- 150 a year, six to a drone, all interchangeable.
- Job: fair the root of each rotor arm into the hull and give equipment clamps a firm seat. An inner metal tube carries the rotor's thrust.
- Datum: end face of the hull's neck, z outward along the arm.
- Hull neck: 60 mm outside, 55 mm bore, open 45 mm inward.
- Inner tube: 40 mm outside, coaxial, ending at z = 161. A 52 mm collar turns from z = 162 on.
- Six M3 screws, every 60° at z = 137, enter threads inside the tube. Their heads must seat 22.5 mm from the axis, because one screw is also a key of set depth.
- Clamps with tapered bores: 57.8 to 56.4 mm over z = 27 to 45, and 54.3 to 52.2 mm over z = 70 to 96. Each is closed by two M3 screws and carries up to 14 N.
- Outdoors, light rain.

With the thrust in the inner tube, this can be a light shell. I sinter it upright in PA12 and paint it, since the closed webs inside could not be moulded in one piece.

The outside is one cone, from 60 mm at the neck to 47 mm at z = 161, which matches both clamps and ends inside the collar's diameter. Most of the wall is 1.6 mm. That alone would give way under a clamp, so a 3 mm web at the middle of each clamp, z = 36 and z = 83, backs it up and reaches in to within 0.2 mm of the tube. Every stub has both webs, so any stub fits any place.

A spigot of 54.6 mm, 10 mm long, enters the neck. The last 34 mm is bored 40.4 mm to bond to the tube. Both joints have 0.2 mm all round for adhesive.

The screw heads sit in flat recesses 22.5 mm from the axis, with 2.3 mm of nylon under them.

CAD program (CadQuery, mm):

```python
"""Stub."""

import cadquery as cq

SIDES = (-1, 1)
CLEAR = {2.2: 2.5, 2.5: 2.9, 2.9: 3.2, 3: 3.4, 4: 4.5}
BOND = 0.2  # bond line round a printed seat


def stub_radius(s):
    return (STUB_ROOT_D + (STUB_TIP_D - STUB_ROOT_D) * (s - NECK_S) / (JOINT_S - NECK_S)) / 2


NECK_S = 204
NECK_BORE = 55
STUB_ROOT_D, STUB_TIP_D, STUB_WALL, STUB_LAP, STUB_WEB = 60, 47, 1.6, 10, 3
TUBE_D = 40
JOINT_S = 365
KEY_S = 341
KEY_SEAT = 22.5
STUB_SCREWS = range(0, 360, 60)
CLAMP_S = 231
CLAMP_W = 18
MAST_S = 287
CHAMFER = 0.6

length, bore, lap = JOINT_S - NECK_S, TUBE_D / 2 + BOND, NECK_BORE / 2 - BOND
outer = [(lap - CHAMFER, -STUB_LAP), (lap, -STUB_LAP + CHAMFER), (lap, 0), (STUB_ROOT_D / 2, 0), (STUB_TIP_D / 2, length)]
# webs carry the clamps' squeeze to the root tube
webs = [(r, s - NECK_S + side * STUB_WEB / 2) for s in (CLAMP_S + CLAMP_W / 2, MAST_S) for side in SIDES for r in (bore, stub_radius(s) - STUB_WALL)[::side]]
inner = [(bore + CHAMFER, -STUB_LAP), (bore, -STUB_LAP + CHAMFER), (bore, -STUB_LAP + 4), (lap - STUB_WALL, -STUB_LAP + 5),
         (lap - STUB_WALL, 2), (stub_radius(NECK_S + 6) - STUB_WALL, 6), *webs,
         (stub_radius(JOINT_S - 38) - STUB_WALL, length - 38), (bore, length - 34), (bore, length)]
stub = cq.Workplane("XZ").polyline([*outer, *inner[::-1]]).close().revolve(360, (0, 0), (0, 1))

seat = cq.Workplane("YZ", origin=(KEY_SEAT, 0, KEY_S - NECK_S))
head = seat.circle(3.2).extrude(4)
shank = seat.circle(CLEAR[3] / 2).extrude(-6)
screw = head.union(shank)
for a in STUB_SCREWS:
    stub = stub.cut(screw.rotate((0, 0, 0), (0, 0, 1), a))

result = stub
```
